A camera deck floats between two soft gel pieces at each of its four corners. This part runs up through the gel and decides how hard the gel is squeezed.

- From the plate below upwards come a gel bush (7.1 mm high when free, 26 N/mm), the deck (4 mm) and a gel ring (5.7 mm high when free, 17 N/mm). A stiff cap lies on top.
- Both gel pieces have a 6 mm bore.
- Each should press on the deck with about 29 N.
- An M3 screw clamps the cap down onto this part at 0.3 N m. The squeeze must not depend on that torque.
- The hole in the plate below is 4.2 mm.
- Quantity: 800 a year.

The length does the work here. For 29 N the bush must give 29 / 26 = 1.1 mm and the ring 29 / 17 = 1.7 mm. The stack is then 7.1 + 4 + 5.7 − 2.8 = 14 mm, and that is the sleeve. The screw clamps metal, so its torque doesn't change the squeeze.

The outside is 6 mm to fit the gel, and the bore is 3.2 mm for the screw. At 0.3 N m the screw pulls with about 500 N. Over the 9 mm² that bear round the 4.2 mm hole that is 55 MPa, which brass carries without creeping as a plastic tube might.

It is turned from free-cutting C360 bar, drilled, parted and faced to length. Chamfers of 0.3 mm keep the ends from cutting the gel. They still leave a ring of contact round the 4.2 mm hole.

CAD program (build123d, mm):

```python
"""Damper sleeve. Its length sets the squeeze of the gel."""

from build123d import *

SHEET = 4  # thickness of the deck
EDGE = 0.3  # chamfers of the metal pieces
M3_CLEAR = 3.2
DECK_GAP = 6
GEL_RING_H = 4
SLEEVE_D, SLEEVE_L = 6, DECK_GAP + SHEET + GEL_RING_H
ON_FLOOR = (Align.CENTER, Align.CENTER, Align.MIN)

with BuildPart() as sleeve:
    Cylinder(SLEEVE_D / 2, SLEEVE_L, align=ON_FLOOR)
    chamfer(sleeve.edges().filter_by(GeomType.CIRCLE), EDGE)
    Hole(M3_CLEAR / 2)

result = sleeve.part
```
